- Guard rail along the outer side of a service deck, 2.95 m above a factory floor.
- It runs between two upright posts, each 40 mm square, with 680 mm between their facing sides.
- Heights from the deck: one rail has its top at 1,100 mm, a second has its axis at 600 mm. The toe board ends at 130 mm.
- ISO 14122-3 allows no clear gap over 500 mm.
- Someone may fall against it: take 1,000 N at mid-length, in any direction.
- Needed: 12 a year.

A rail loaded from any side wants a section equally stiff both ways, so this is square tube, 30 × 30 × 3 mm in S235. It is sawn square to 680 mm and welded between the posts, with no end fittings.

At 1,000 N in the middle, taken as simply supported, the moment is 1,000 × 680/4 = 170 N m. The tube's section modulus is about 2,340 mm³ with its rounded corners, which gives 73 MPa for a push square to a face. A diagonal push is the worst: the corners lie 18.7 mm from the axis, where the faces lie 15, so the stress is 91 MPa, still under two fifths of the 235 MPa yield.

Being 10 mm narrower than the posts, the tube leaves a 5 mm step on each side for the weld. At the two given heights, 455 mm stays open both below and above the lower rail, inside the 500 allowed.

CAD program (build123d, mm):

```python
"""Guard rail of a service deck, drawn standing on end: z runs along it, from one post to the other."""

from functools import cache
from build123d import *

POST_W = 40
STILE_W = 30
WING_X = (470, 1330)
WING_Y = (-900, -100)
CUT = Mode.SUBTRACT


def level(z=0):
    """Sketch plane (x, y), facing up."""
    return Plane.XY.offset(z)


def grid(us, vs):
    return [(u, v) for u in us for v in vs]


def hollow(plane, width, height, wall):
    """Section of a cold-formed hollow bar."""
    with BuildSketch(plane) as sketch:
        RectangleRounded(width, height, 2 * wall)
        RectangleRounded(width - 2 * wall, height - 2 * wall, wall, mode=CUT)
    return sketch.sketch


def square_tube(length, width=POST_W, wall=3):
    with BuildPart() as tube:
        extrude(hollow(level(), width, width, wall), length)
    return tube.part


WING_POSTS = grid((WING_X[0] + 60, WING_X[1] - 40), (WING_Y[0] + 40, WING_Y[1] - 40))


@cache
def make_wing_rail():
    return square_tube(WING_POSTS[1][1] - WING_POSTS[0][1] - POST_W, STILE_W)


result = make_wing_rail()
```
